- The first and the last gear of a three-gear train that carries a drive past a robot's wrist joint.
- It meshes with an idler of module 2, 29 teeth and 18 mm width, 58 mm away. The train's ratio is 1:1.
- Shaft seat: 20.01 mm, with a 6 x 6 x 14 mm key standing 2.4 mm proud.
- On one side stands a ball bearing of 20 x 37 x 9 mm, flush with the fixed sleeve around it. The gear must bear on its inner ring only.
- On the other side, a 25 mm end washer and a screw clamp the gear.
- Torque: 22.5 N m, reversing, at about 2,240 rpm, in grease.
- The bearing behind it has to be replaceable.
- 120 a year.

Equal ratio and 58 mm centres give 29 teeth, the same as the idler. Each tooth passes 22.5 / 0.029 = 776 N, about 60 MPa at its root, in both directions. Case-hardened 16MnCr5 suits that: hobbed, hardened, ground in the bore and honed on the flanks.

A boss of 28 mm diameter and 2 mm length stands on the bearing side. It presses on the inner ring and holds the teeth 2 mm off the fixed sleeve.

Before hardening, the keyway is milled open through the boss's rim, 6 mm wide and over the full 2 mm of length. Its corners lie 13.1 mm from the axis, but the 1 mm chamfer ends the boss's face at a radius of 13 mm. With the rim left whole, a hardened sliver would stand over the keyway, at most 0.2 mm thick at the face, and could chip off into the grease. The rest of the boss still bears on the ring.

The bore is 19.97 mm, 0.04 mm under the seat, and the gear goes on hot. Friction carries at least an estimated 90 N m, so the key only sets the angle.

A shrunk gear is hard to remove inside a case. Two M5 threads, 19.5 mm from the axis, therefore take a puller, used with heat. They lie between the boss and the tooth roots, with 4.5 mm of metal below the teeth.

CAD program (CadQuery, mm):

```python
"""Transfer gear."""

import math
import cadquery as cq

KEYWAY = {6: 2.8, 10: 3.3, 14: 3.8}  # DIN 6885: depth in the hub for each width of key
BACKLASH = 0.1
GEAR_KEY = (6, 6, 14)
TRANSFER_BEARING = (20, 37, 9)
WRIST_SEAT = TRANSFER_BEARING[0] + 0.01


def shrink(d):
    """Interference of a hub or housing that goes on hot: twice the scatter of its ground or bored fit."""
    return round(min(0.032 + d / 2000, 0.09), 2)


def gear_outline(module, teeth, backlash=BACKLASH, addendum=1):
    """Involute teeth of 20 degrees, the first on +x."""
    pitch = module * teeth / 2
    base, root, tip = pitch * math.cos(math.radians(20)), pitch - 1.25 * module, pitch + addendum * module

    def involute(r):
        return math.sqrt(max((r / base) ** 2 - 1, 0)) - math.acos(min(base / r, 1))

    def half(r):
        return (math.pi * module / 2 - backlash) / (2 * pitch) + involute(pitch) - involute(r)

    def at(r, a):
        return (r * math.cos(a), r * math.sin(a))

    radii = [base + (tip - base) * f for f in (0, 0.12, 0.35, 0.65, 1)]
    sketch = cq.Workplane("XY").moveTo(*at(root, -half(base)))
    for k in range(teeth):
        a, b = (2 * math.pi * n / teeth for n in (k, k + 1))
        sketch = (
            sketch.lineTo(*at(base, a - half(base)))
            .spline([at(r, a - half(r)) for r in radii[1:]], includeCurrent=True)
            .threePointArc(at(tip, a), at(tip, a + half(tip)))
            .spline([at(r, a + half(r)) for r in radii[-2::-1]], includeCurrent=True)
            .lineTo(*at(root, a + half(base)))
            .threePointArc(at(root, (a + b) / 2), at(root, b - half(base)))
        )
    return sketch.close()


module, teeth, width = 2, 29, 18
boss_d, boss_length = 28, 2
pullers = [(0, 19.5), (0, -19.5)]
shaft, key = TRANSFER_BEARING[0], GEAR_KEY[0]
bore = round(shaft + 0.01 - shrink(WRIST_SEAT), 2)  # the hubs go on hot, and carry 90 N m at the least by friction; their keys only clock them
length = width + boss_length

boss = (
    cq.Workplane("XY", origin=(0, 0, width))
    .circle(boss_d / 2)
    .extrude(boss_length)
    .faces(">Z")
    .edges()
    .chamfer(1)
)

# The bore from end to end, with its lead-ins
hub_bore = (
    cq.Workplane("XZ")
    .polyline([
        (0, 0),
        (bore / 2 + 0.5, 0),
        (bore / 2, 0.5),
        (bore / 2, length - 0.5),
        (bore / 2 + 0.5, length),
        (0, length),
    ])
    .close()
    .revolve(360, (0, 0, 0), (0, 1, 0))
)

keyway_top = shaft / 2 + KEYWAY[key]
keyway = cq.Workplane("XY").center(keyway_top / 2, 0).rect(keyway_top, key).extrude(length)

# the keyway is open through the boss's rim, where it would leave a sliver
rim = boss_d / 2 + 1
rim_slot = cq.Workplane("XY", origin=(rim / 2, 0, width)).rect(rim, key).extrude(boss_length)

puller_holes = cq.Workplane("XY").pushPoints(pullers).circle(5 / 2).extrude(width)

result = (
    gear_outline(module, teeth)
    .extrude(width)
    .union(boss)
    .cut(hub_bore)
    .cut(keyway)
    .cut(rim_slot)
    .cut(puller_holes)
)
```
